Two of these parts, on opposite sides of an immersion pump, pull its inlet cup and a stack of steel chambers up against the pump head, each with 1,000 N, or 1,300 N with wrench scatter. Measured from the pump's axis and up from the cup's underside, each part takes hold in a slot through the cup's 1.2 mm sheet, 20 mm wide and 34.2 to 37.4 mm out, passes the cup's 8 mm outer corner radius, runs up the wall at 43.5 mm radius, and meets a stud whose flat end, 11.8 mm wide, faces outward at that radius from 245 to 253 mm up. The head's lug starts at 260.5 mm, 10 mm is free below the cup, and all of it must pass a 100 mm hole; 16,000 a year work in coolant at 5 to 60 °C, and other tank depths will change the height in 21 mm steps.

A flat strip carries the pull in little depth. At 19 x 2 mm its outer corners lie √(45.5² + 9.5²) = 46.5 mm from the axis, so the pair measures 93 mm and passes the 100 mm hole.

It is 304 sheet, which stands the coolant and takes a tight bend, formed in a progressive die. Pull alone gives the strip 1,300 / 38 = 34 MPa. The hook is the weak point: I estimate 200 to 230 MPa at 1,000 N and full plasticity near 1,700 N, both still to be tested.

The strip follows the cup's corner through 40°, then turns another 150° round an inside radius of 2 mm, one sheet thickness. The slot's outer edge sits in the hook's eye. Its inner edge is 0.1 mm behind the hook and backs it when the load tries to open it.

The top covers the stud's whole flat and stops below the lug. For another tank depth only the straight run changes.

The part in FreeCAD (millimetres):

```python
"""Strap. Z runs up the pump's axis from 2 mm below the cup's underside, so heights here are 2 mm more than from the cup."""

from math import cos, radians, sin

import FreeCAD as App
import Part
from FreeCAD import Vector

STACK_R = 43.5
CUP_Z = 2
CUP_CORNER = 8
STRAP_W, STRAP_T, STRAP_TOP, STRAP_WRAP, HOOK_FLAT = 19, 2, 259.5, 40, 2.8
HOOK_BEND, HOOK_R = 150, STRAP_T  # the hook is as tight as the sheet bends
HOOK_LEG = 3.5


def direction(angle):
    """Unit vector in the YZ plane, angle in degrees from +Y towards +Z."""
    return Vector(0, cos(radians(angle)), sin(radians(angle)))


def strap_side(offset):
    """One side of the sheet, offset from the inside of its bends: its edges, top point and tip.

    Down the stack, round the cup's corner and up into its slot.
    """
    x = -STRAP_W / 2
    wrap, turn = -STRAP_WRAP, -STRAP_WRAP - HOOK_BEND
    cup = Vector(x, STACK_R - CUP_CORNER, CUP_Z + CUP_CORNER)
    hook = cup + direction(wrap) * (CUP_CORNER - HOOK_R) + direction(wrap - 90) * HOOK_FLAT
    cup_r, hook_r = CUP_CORNER + offset, HOOK_R + offset

    top = Vector(x, STACK_R + offset, STRAP_TOP)
    cup_arc = [cup + direction(a) * cup_r for a in (0, wrap / 2, wrap)]
    hook_arc = [hook + direction(a) * hook_r for a in (wrap, (wrap + turn) / 2, turn)]
    tip = hook_arc[2] + direction(turn - 90) * HOOK_LEG

    edges = [
        Part.LineSegment(top, cup_arc[0]).toShape(),
        Part.Arc(*cup_arc).toShape(),
        Part.LineSegment(cup_arc[2], hook_arc[0]).toShape(),
        Part.Arc(*hook_arc).toShape(),
        Part.LineSegment(hook_arc[2], tip).toShape(),
    ]
    return edges, top, tip


inner, inner_top, inner_tip = strap_side(0)
outer, outer_top, outer_tip = strap_side(STRAP_T)
tip_end = Part.LineSegment(inner_tip, outer_tip).toShape()
top_end = Part.LineSegment(outer_top, inner_top).toShape()
section = Part.Face(Part.Wire(inner + [tip_end] + outer[::-1] + [top_end]))
strap = section.extrude(Vector(STRAP_W, 0, 0))

result = strap
Part.show(result)
```
